A finger lever releases the hook that locks a folding drone arm. It must be worked from above or below the hub, and stand upright when the arm is locked.

From the pivot's axis, x outward, z up:
- The pivot is 6 mm thick and also carries the hook, which takes the arm's pull.
- The hook has a 7.2 mm wide slot, closed at x 11.55, with an M2.5 screw across it at (8, 3). The lever must turn the hook without slack.
- A 4.7 mm spring pushes up at x −14.5, z 1.8, with 12 to 31 N.
- The top plate's upper face is at z 23.1. Its slot is 9.2 mm wide, from x −10.5 to 0.4.
- The bottom plate's underside is at z −24.9. Its slot is 11 mm wide, from x −11.9 outward.
- The lever swings 16° with its top inward, and 3° back.
- A finger may press with 50 N.
- 1,200 a year.

One flat outline can do all of this, so I mill the lever from 7 mm thick 7075-T6. It fits the hook's slot and needs no bending. Red anodising makes it easy to see.

The stem rises through the top plate and curves inward to a tab that ends 15 mm above it. A tail passes the bottom plate and ends in a bent tab 10 mm below. Both are 2.4 mm thick. With 50 N at the upper tab the stem's root sees 50 × 30.6 / (7 × 2.4² / 6) = 228 MPa, under half of the yield strength.

The M2.5 screw clamps the lever to the slot's side, and it is this screw that lifts the hook; the lever is free of slack only while it is tight. The outer end is a flat at x 11.5, 0.05 mm short of the end of the slot. It lies above the pivot's axis, so it can press the hook down but not lift it. The pivot hole is 6.2 mm, so the hook alone carries the arm's pull.

A spur reaches inward over the spring, with a 5 mm seat, 1.8 mm deep, that keeps the spring in place. Inside corners have a 1.7 mm radius, for a 3 mm cutter.

The part in build123d (millimetres):

```python
"""Latch."""

from math import cos, radians, sin
from build123d import *

M25, M3, M4, M6 = 2.5, 3, 4, 6
PITCH = {M25: 0.45, M3: 0.5, M4: 0.7, M6: 1}
LATCH_W = 7
LATCH_T = 2.4
LATCH_R = 1.7
STEM_X, STEM_TOP, STEM_BEND_R, STEM_BEND = -2.5, 26, 16, 45
TAIL_X, TAIL_KNEE, TAIL_TIP = -5, -26, (-9.5, -34)
LATCH_HUB_R, LATCH_HOLE, LATCH_SCREW_AT = 5, 6.2, (8, 3)
KEY_X = 11.5
KEY_FLAT = (0.5, 6.5)
SPUR_BACK, SPUR_TOP, SPUR_SEAT = -18, 3.5, 1.8  # the spring bears under this spur
SPRING_X = -14.5
SEAT_D = M6 - PITCH[M6]
ON = (Align.CENTER, Align.CENTER, Align.MIN)


def turned(point, angle):
    """A point of the plane, turned about the origin."""
    c, s = cos(radians(angle)), sin(radians(angle))
    return (point[0] * c - point[1] * s, point[0] * s + point[1] * c)


def near(sketch, *points):
    """The corners of a sketch that lie nearest to these points."""
    return [sketch.vertices().sort_by_distance((*p, 0))[0] for p in points]


bend = turned((STEM_BEND_R, 0), STEM_BEND)
tip = (STEM_X - STEM_BEND_R + bend[0], STEM_TOP + bend[1])
corners = [(SPUR_BACK, SPUR_TOP), (SPUR_BACK, 0), (1, -LATCH_HUB_R), (KEY_X, KEY_FLAT[0]), (KEY_X, KEY_FLAT[1])]
body = [*corners[:2], (TAIL_X, 0), (TAIL_X, -LATCH_HUB_R), *corners[2:]]
roots = [(STEM_X - LATCH_T / 2, LATCH_HUB_R), (STEM_X + LATCH_T / 2, LATCH_HUB_R), (TAIL_X - LATCH_T / 2, 0), (TAIL_X + LATCH_T / 2, -LATCH_HUB_R)]
with BuildPart() as latch:
    with BuildSketch(Plane.XZ) as side:
        with BuildLine():
            Line((STEM_X, 0), (STEM_X, STEM_TOP))
            RadiusArc((STEM_X, STEM_TOP), tip, -STEM_BEND_R)
            offset(amount=LATCH_T / 2)
        make_face()
        with BuildLine():
            FilletPolyline((TAIL_X, 0), (TAIL_X, TAIL_KNEE), TAIL_TIP, radius=4)
            offset(amount=LATCH_T / 2)
        make_face()
        Polygon(*body, align=None)
        fillet(near(side, *roots), LATCH_R)
        fillet(near(side, *corners), 0.5)
        Circle(LATCH_HOLE / 2, mode=Mode.SUBTRACT)
        with Locations(LATCH_SCREW_AT):
            Circle(M25 / 2, mode=Mode.SUBTRACT)
    extrude(amount=LATCH_W / 2, both=True)
    with Locations((SPRING_X, 0, 0)):
        Cylinder(SEAT_D / 2, SPUR_SEAT, align=ON, mode=Mode.SUBTRACT)

result = latch.part
```
